Wrap-round sheet covers close both ends of a vehicle. Each is screwed to the steel frame at points that lie beyond the frame's corner tubes; this part provides one such point. Datum: the screw's axis.
- Frame: the flat face of a 31.75 mm square tube, 16.1 mm to one side. At the six rear points the tube's outer side is flush with this part, so the tube's 3 mm corner radius lies behind part of the edge. At the top two of these, the upright tube ends 9.3 mm above this part's lower edge, and at the top two front points 24.3 mm above it; above that comes the open end of a level tube with a 2 mm wall.
- Cover: its inner face is 3 mm outside this part, give or take the weld scatter of the frame. Its flat side ends 18 mm beyond the screw, where a rounded corner starts.
- Screw: M4, into a self-adjusting blind rivet nut with a 10 mm shank and a 15 mm sleeve, which bridges 1 to 6 mm.
- Load: someone leaning on the cover, 200 N.
- 840 a year, so it should be quick to make.

With 840 a year, this wants to be a flat blank with one hole. It is laser cut from 4.76 mm S235, 28 x 30 mm, and one straight edge is welded to the tube.

A push of 200 N acts 16.1 mm from the weld: 3.2 N m on a section of 30 x 4.76 mm, or 28 MPa. At the rear points the outer weld has to fill the groove at the tube's rounded corner. At the top two, the 9.3 mm of edge on the upright tube would carry the push alone: 92 MPa in bending and, since the screw sits 10.3 mm above the middle of that strip, 40 MPa in twisting. Together that is 115 MPa, and S235 yields at 235. The top two front points, with 24.3 mm on the upright tube, are stressed less. The plate also leaves enough metal under the weld not to burn through.

The free end reaches 11.9 mm past the screw, which stays 6 mm short of the cover's rounded corner. Its two corners are rounded to 6 mm, to spare hands and paint. What keeps the cover from catching when it slides on is the 3 mm gap, of which the nut's sleeve takes 1 mm at first.

The 10 mm hole is drilled after welding, to the cover's pattern. The adjusting nut takes up the scatter in depth, but it can't correct a hole that sits too high or low.

The part in OpenSCAD (millimetres):

```openscad
// Cover tab. Its -x edge is welded to the frame.

$fn = 96;

TAB_T = 4.76;
TUBE = 31.75;
COVER_NUT = [10, 15, 11]; // hole, sleeve, shank: the sleeve stands 1 proud of its tab until the screw runs it out to the cover
END_SCREW_Y = 432;
POST_Y = 400;
TAB = 30;
CORNER_R = 6;

eps = 0.01;

module outline() {
    translate([POST_Y + TUBE / 2 - END_SCREW_Y, -TAB / 2])
        hull() {
            square([eps, TAB]);
            for (y = [CORNER_R, TAB - CORNER_R])
                translate([TAB - 2 - CORNER_R, y])
                    circle(r = CORNER_R);
        }
}

difference() {
    linear_extrude(height = TAB_T)
        outline();
    translate([0, 0, -eps])
        cylinder(h = TAB_T + 2 * eps, d = COVER_NUT[0]);
}
```
